Inside the right side of a small robot, this part carries a battery pack of 69 x 19 x 55 mm and 160 g, its edges rounded to 2 mm, standing upright along the side, with its top 6.5 mm below a deck whose underside is at z = 122 mm. With x forward and z up, M3 screws come through the side at (-45.5, 90) and (12, 84); the side has windows below z = 73 and above z = 98, so only the band between them gives support. An M6 axle nut sits at x = -17 between the screws, stands 7 mm in from the side, slides from z = 72 to 95 and needs room for a spanner. A 20 mm strap holds the pack and four wires that run past lengthwise. Hard landings bring 4 N on the pack; 3,000 a year, used indoors.

The axle nut lies just where the pack would like to sit, so the holder bridges it. Two end walls stand 43 mm out from the side and carry a back wall. The pack hangs on the near side of that wall, 22 mm from the robot's side, which leaves 13.5 mm between the nut and the strap for a spanner.

It is one piece of 2 mm 5052-H32, laser-cut and folded. The tabs are 20 mm high, from z = 75 to 95, and fit the band between the windows. Each is drilled for a clinch nut, as the screws come from outside.

A shelf 24 mm wide, folded from the back wall, takes the pack's weight with its top at z = 60.5. The end walls are 69.5 mm apart inside, so the 69 mm pack can't slide along. The strap goes round pack, shelf and back wall, and holds the wires against the wall's outer face.

The model, in build123d:

```python
"""Battery holder. z = 0 is the outer face of the back wall; x points rearward from the holder's middle, which is at the robot's x = -16.75, and y is the robot's z, as the sketches call it."""

from build123d import *

SHEET = 2
BEND_R = 2
BEND_OUT = BEND_R + SHEET
CLINCH_HOLE = 4.2  # for an M3 self-clinching nut
HULL_Y = 70
INNER_Y = HULL_Y - SHEET
DECK_Z = 122
SPARE_HOLE = (-45.5, 90)
TAB_DEPTH, TAB_HOLE_DEPTH = 13, 8
BATTERY_SIZE, BATTERY_GAP = (69, 19, 55), 6.5  # three 18650 side by side; the gap takes the nuts and screw ends under the deck's slots
HOLDER_X, HOLDER_Y, HOLDER_TOP, HOLDER_FACE_W = (SPARE_HOLE[0] - TAB_HOLE_DEPTH, 20), -25, 119.5, 22
HOLDER_MID, HOLDER_HALF, HOLDER_DEPTH = sum(HOLDER_X) / 2, (HOLDER_X[1] - HOLDER_X[0]) / 2, HOLDER_Y + INNER_Y
HOLDER_Z, HOLDER_BRACE = (75, 95), 14  # it lies between the lower side windows and the upper one
HOLDER_SCREWS = [SPARE_HOLE, (HOLDER_X[1] - TAB_HOLE_DEPTH, 84)]
BATTERY_TOP = DECK_Z - BATTERY_GAP
SHELF_Z, SHELF_W, SHELF_DEPTH = BATTERY_TOP - BATTERY_SIZE[2] - SHEET, 24, BATTERY_SIZE[1] + SHEET


def rounded(corners):
    """A polygon of (x, y, corner radius)."""
    with BuildSketch() as polygon:
        with BuildLine():
            Polyline([corner[:2] for corner in corners], close=True)
        make_face()
        for x, y, radius in corners:
            if radius:
                fillet(polygon.vertices().sort_by_distance((x, y, 0))[0], radius)
    return polygon.sketch


def bend_section():
    """A quarter bend about the origin, from +x to +y."""
    with BuildSketch() as section:
        Circle(BEND_OUT)
        Circle(BEND_R, mode=Mode.SUBTRACT)
        Rectangle(BEND_OUT, BEND_OUT, align=(Align.MIN, Align.MIN), mode=Mode.INTERSECT)
    return section.sketch


def tab_sketch(span):
    """The flat of a tab, as (distance from the end of its bend, z)."""
    reach = TAB_DEPTH - BEND_OUT
    return rounded([(0, span[0], 0), (reach, span[0], 3), (reach, span[1], 3), (0, span[1], 0)])


def holder_back_sketch():
    """The holder's back wall between its three bends, as (rearward from its middle, z)."""
    (low, high), u, w, foot = HOLDER_Z, HOLDER_HALF - BEND_OUT, SHELF_W / 2, SHELF_Z + BEND_OUT
    return rounded([(-u, low, 0), (-w, low, 2), (-w, foot, 0), (w, foot, 0), (w, low, 2), (u, low, 0), (u, high, 0),
                    (HOLDER_BRACE - u, high, 3), (2 - u, HOLDER_TOP, 1), (-u, HOLDER_TOP, 0)])


def holder_end_sketch(front):
    """An end wall between its two bends, as (distance from the back wall's bend, z)."""
    (low, high), reach, face = HOLDER_Z, HOLDER_DEPTH - 2 * BEND_OUT, HOLDER_FACE_W - BEND_OUT
    top = [(face, high, 2), (face, HOLDER_TOP, 2), (0, HOLDER_TOP, 0)] if front else [(0, high, 0)]
    return rounded([(0, low, 0), (reach, low, 0), (reach, high, 0), *top])


def shelf_sketch():
    """The shelf, as (rearward from its middle, distance from the end of its bend)."""
    w, reach = SHELF_W / 2, SHELF_DEPTH - BEND_OUT
    return rounded([(-w, 0, 0), (w, 0, 0), (w, reach, 2), (-w, reach, 2)])


(low, high), u = HOLDER_Z, HOLDER_HALF - BEND_OUT
with BuildPart() as holder:
    for way, top in ((-1, HOLDER_TOP), (1, high)):  # front, rear
        bend = Plane((way * u, low, -BEND_OUT), (way, 0, 0), (0, -way, 0))
        extrude(bend * bend_section(), top - low, dir=(0, 1, 0))
        extrude(Plane((way * HOLDER_HALF, 0, -BEND_OUT), (0, 0, -1), (1, 0, 0)) * holder_end_sketch(way < 0), SHEET, dir=(-way, 0, 0))
        bend = Plane((way * u, low, BEND_OUT - HOLDER_DEPTH), (way, 0, 0), (0, way, 0))
        extrude(bend * bend_section(), high - low, dir=(0, 1, 0))
        extrude(Plane((way * u, 0, -HOLDER_DEPTH), (-way, 0, 0), (0, 0, -way)) * tab_sketch(HOLDER_Z), SHEET, dir=(0, 0, 1))
    with Locations(*[Location((HOLDER_MID - x, z, -HOLDER_DEPTH), (180, 0, 0)) for x, z in HOLDER_SCREWS]):
        Hole(CLINCH_HOLE / 2, SHEET)
    extrude(holder_back_sketch(), SHEET, dir=(0, 0, -1))
    extrude(Plane((-SHELF_W / 2, SHELF_Z + BEND_OUT, -BEND_OUT), (0, 0, 1), (1, 0, 0)) * bend_section(), SHELF_W, dir=(1, 0, 0))
    extrude(Plane((0, SHELF_Z, -BEND_OUT), (1, 0, 0), (0, 1, 0)) * shelf_sketch(), SHEET, dir=(0, 1, 0))

result = holder.part
```
